A drive's keys and display need a hinged guard against stray touches. A fitter opens it with one finger, and it should stay where it is left. 20,000 a year, indoors.

Datum: the hinge axis, level across the front.
- The panel is 40 mm wide and its top lies 3 mm above the axis.
- Its face is 2.5 mm in front of the axis; keys reach 3.2 mm in front.
- A ledge starts 22 mm below the axis, with a 1 mm root radius, and slopes down to 24 mm at the lower front, 7.5 mm ahead. The guard should lie flush with that.
- Two pins point outward, 2.2 mm across, their tips 39.7 mm apart. Each has a 4.4 mm shoulder at its root; the shoulders' faces are 37.9 mm apart.
- Side notches, 1.7 mm deep, give room beside the pins from 3.7 mm below the axis upward.

The guard must spring over fixed pins and then keep rubbing on their shoulders, so the material has to bend without cracking. Polycarbonate does, and a moulding gives face and cheeks in one piece; two slides form the cheeks with their 2.4 mm pivot holes.

The face is 1.5 mm thick, 40 mm wide and 24.8 mm high, and ends 0.2 mm above the ledge's root. At the pins the cheeks' inner faces are 37.4 mm apart. Each must bend out about 1.15 mm to pass a pin's tip. Once home, each stays spread by 0.25 mm against its shoulder, and that friction holds the flap open.

Round the axis the cheeks have a 3 mm radius, level with the panel's top. Their lower rear corners are rounded by 1 mm to clear the ledge's root. A notch 11 mm wide in the lower lip lets a fingernail behind the face; the gap above the ledge is only 1.6 mm high there, too low for a fingertip.

CAD program (CadQuery, mm):

```python
"""Flap. Drawn shut, about its pivots' axis."""

import math
import cadquery as cq

FASCIA_W = 40
CASE_H = 161
CASE_WALL = 2
HEAD_Y = 5
FASCIA_FILLET = CASE_WALL / 2  # at the root of the ledge on the fascia, which is the brief's panel
PIVOT_Y = 7.5
PIVOT_Z = 158
PIVOT_D = 2.4
FLAP_T = 1.5
FLAP_EDGE = 136.2
FLAP_LIP = 3


def prism(y, half_width, z0, z1, amount, taper):
    """A rectangle at y that widens by the taper on every side towards +y."""
    flare = 2 * amount * math.tan(math.radians(taper))
    return (
        cq.Workplane("ZX", origin=(0, y, (z0 + z1) / 2))
        .rect(z1 - z0, 2 * half_width)
        .workplane(offset=amount)
        .rect(z1 - z0 + flare, 2 * half_width + flare)
        .loft(ruled=True, combine=True)
    )


FLAP_INSIDE = FASCIA_W / 2 - FLAP_T + 0.1

front, top, low = -PIVOT_Y, CASE_H - PIVOT_Z, FLAP_EDGE - PIVOT_Z
back = HEAD_Y - PIVOT_Y


def flap_room():
    inside = prism(front + FLAP_T, FLAP_INSIDE, low + FLAP_T, top - FLAP_T, 12, 0.6)
    behind_lip = prism(front + FLAP_LIP, FLAP_INSIDE + 0.05, low - 1, top + 1, 12, 0.6)
    # finger notch
    notch = cq.Workplane("XY").box(11, -front - FLAP_T, 4, centered=False).translate(
        (FASCIA_W / 2 - 14, front + FLAP_T, low - 1)
    )
    return inside.union(behind_lip).union(notch)


result = (
    cq.Workplane("YZ")
    .moveTo(front, low)
    .lineTo(back - FASCIA_FILLET, low)
    .tangentArcPoint((back, low + FASCIA_FILLET), relative=False)  # clears the root of the fascia's ledge
    .lineTo(back, -top)
    .lineTo(0, -top)
    .threePointArc((top, 0), (0, top))
    .lineTo(front, top)
    .close()
    .moveTo(0, 0)
    .circle(PIVOT_D / 2)
    .extrude(FASCIA_W / 2, both=True)
    .cut(flap_room())
)
```
